- The job: carry a stainless axle of 8 mm where it passes through the side wall of a pool cleaner's ABS chassis.
- Datum: the axle's axis at the wall's outer face, with x outward.
- The wall is 2.5 mm thick. Its hole will follow your shape with 0.4 mm of play in all.
- Outside, a nylon washer 30 mm across and 2.5 mm thick rubs against your part. The wheel's hub starts at x = 6, and 0.5 mm of end play must remain.
- The shell's lower edge is 12.5 mm above the axis.
- Inside, the tub's end wall stands 6.4 mm from the axis horizontally, at axis height. It leans, and stands 1 mm nearer at 7.5 mm below the axis. There is ample room above and below.
- The axle may turn, but your part must not.
- Load: 170 N radially, with the flooded robot on one wheel.
- Under water with sand about; 80,000 a year.

The bare wall would give the axle only 2.5 mm of ABS to run on. An acetal bush 8 mm long makes that 7.5 mm, less its chamfer, and 170 N over 8 × 7.5 mm is 2.8 MPa.

The end wall inside leaves little width, so the spigot is 11.2 mm wide but 15 mm tall. That still leaves about 1.4 mm beside the bore, and the oblong shape keeps the bush from turning without a key. The corners need their 5 mm radius: the lower one passes the leaning end wall by 0.4 mm, where a square one would strike it. The bore is 8.3 mm, loose enough for water to lubricate it, with a 0.5 mm chamfer at the outer face.

The flange is 3 mm thick, which together with the washer leaves the 0.5 mm of end play. It measures 36 mm along the robot, wider than the washer, but only 20 mm in height, to pass under the shell's edge.

It is injection moulded and parted behind the flange, with a plain core for the bore. Washer and wheel keep it in place, so it has no clips.

CAD program (build123d, mm):

```python
"""Axle bush. Z is the brief's x: outward along the axle, from the wall's outer face. X runs along the robot, Y up."""

from math import radians, tan
from build123d import *

DRAFT = 0.6  # degrees, on the spigot
LEAN = tan(radians(DRAFT))
AXLE_D = 8
AXLE_PLAY = 0.3
BUSH_FLANGE = (36, 20)
BUSH_T = 3
BUSH_LENGTH = 8
BUSH_SPIGOT = (11.2, 15)
BUSH_CORNER_R = 5


def polygon(points):
    return Face(Wire.make_polygon(points))


def turned(profile):
    """A profile of (r, z) corners revolved about Z."""
    return Solid.revolve(polygon([(r, 0, z) for r, z in profile]), 360, Axis.Z)


def lofted(*faces):
    return Solid.make_loft([face.outer_wire() for face in faces], ruled=True)


def oblong(x0, x1, y0, y1, z, corner=0):
    face = polygon([(x0, y0, z), (x1, y0, z), (x1, y1, z), (x0, y1, z)])
    return face.fillet_2d(corner, face.vertices()) if corner else face


def rib(x0, x1, y0, y1, tip, root, corner=0):
    """A rib, pad or pocket: the given size at its tip, drafted toward its root."""
    g = LEAN * abs(root - tip)
    return lofted(oblong(x0, x1, y0, y1, tip, corner), oblong(x0 - g, x1 + g, y0 - g, y1 + g, root, corner and corner + g))


bore, x, y = (AXLE_D + AXLE_PLAY) / 2, BUSH_SPIGOT[0] / 2, BUSH_SPIGOT[1] / 2
with BuildPart() as bush:
    with BuildSketch():
        RectangleRounded(*BUSH_FLANGE, 4)
    extrude(amount=BUSH_T)
    add(rib(-x, x, -y, y, BUSH_T - BUSH_LENGTH, 1, BUSH_CORNER_R))
    add(turned([(0, -9), (bore, -9), (bore, BUSH_T - 0.5), (bore + 0.5, BUSH_T), (0, BUSH_T)]), mode=Mode.SUBTRACT)

result = bush.part
```
